Each of six finger drives in a prosthetic hand has a worm that turns a bronze sector of a 20-tooth wheel, module 0.6, pressure angle 20°, at 20:1; 1,800 worms a year. The axes lie 9.74 mm apart, and the wheel's profile shift is 0.24 mm on its pitch radius of 6 mm. The worm runs greased at 300 rpm on a 3 mm spindle with a flat 1.06 mm from its centre, and must slide along it. It turns between two bronze flanges, 6.2 mm across and 6.03 mm apart, which take its thrust. A floor lies 4.4 mm below its axis. The motor drives the joint up to 1.19 N m; with the motor off, a load on the joint must not turn the worm.

Holding without current settles the thread. The centres leave a pitch diameter of 7 mm, and the ratio asks for one start. The lead is then 1.885 mm and its angle atan(0.6/7) = 4.9°, which locks with a friction coefficient above about 0.08.

Against bronze, the worm should be the hard and smooth partner. It is turned and chased from stainless 420, hardened to 52 HRC, and its flanks are polished.

The tip is 8.2 mm across, 0.3 mm clear of the floor, and the root is 5.5 mm. That leaves 1.25 mm of wall round the 3 mm bore. The bore is broached with a flat at 1.1 mm, so the worm slides on the spindle and passes it no thrust.

The thrust is 1.19 N m / 6 mm = 198 N. The ends are chamfered by 1.2 mm, which leaves faces 5.8 mm across, within the flanges. They bear with about 10 MPa. They are ground to a length of 6 mm, for 0.03 mm of float.

CAD program (build123d, mm):

```python
"""Worm."""

import math
from build123d import *

MODULE = 0.6
PRESSURE_ANGLE = 20
WORM_D = 7
WORM_LENGTH = 6
WORM_CHAMFER = 1.2
LEAD = math.pi * MODULE
WORM_GAP = LEAD / 2 - 2.5 * MODULE * math.tan(math.radians(PRESSURE_ANGLE))  # width of the thread's root
SPINDLE_D = 3
SPINDLE_FLAT = 1.1


def polar(r, angle, centre=(0, 0)):
    return (centre[0] + r * math.cos(math.radians(angle)), centre[1] + r * math.sin(math.radians(angle)))


def flatted(d, flat, angle=0):
    """A round with one flat, which looks toward angle."""
    with BuildSketch() as outline:
        Circle(d / 2)
        with Locations(polar(flat + d / 2, angle)):
            Rectangle(d, d, rotation=angle, mode=Mode.SUBTRACT)
    return outline.sketch


root, tip = WORM_D / 2 - 1.25 * MODULE, WORM_D / 2 + MODULE
mouth = WORM_GAP / 2 + (tip + 0.1 - root) * math.tan(math.radians(PRESSURE_ANGLE))
with BuildPart() as groove:
    with BuildLine():
        Helix(LEAD, LEAD, root)
    with BuildSketch(Plane.XZ):
        Polygon((root, -WORM_GAP / 2), (tip + 0.1, -mouth), (tip + 0.1, mouth), (root, WORM_GAP / 2), align=None)
    sweep(is_frenet=True)
with BuildPart() as worm:
    Cylinder(tip, WORM_LENGTH, rotation=(0, 0, 45))
    chamfer(worm.edges().filter_by(GeomType.CIRCLE), WORM_CHAMFER)
    for turn in range(-2, 2):
        add(Pos(0, 0, turn * LEAD) * groove.part, mode=Mode.SUBTRACT)
    extrude(flatted(SPINDLE_D, SPINDLE_FLAT), WORM_LENGTH, both=True, mode=Mode.SUBTRACT)

result = worm.part
```
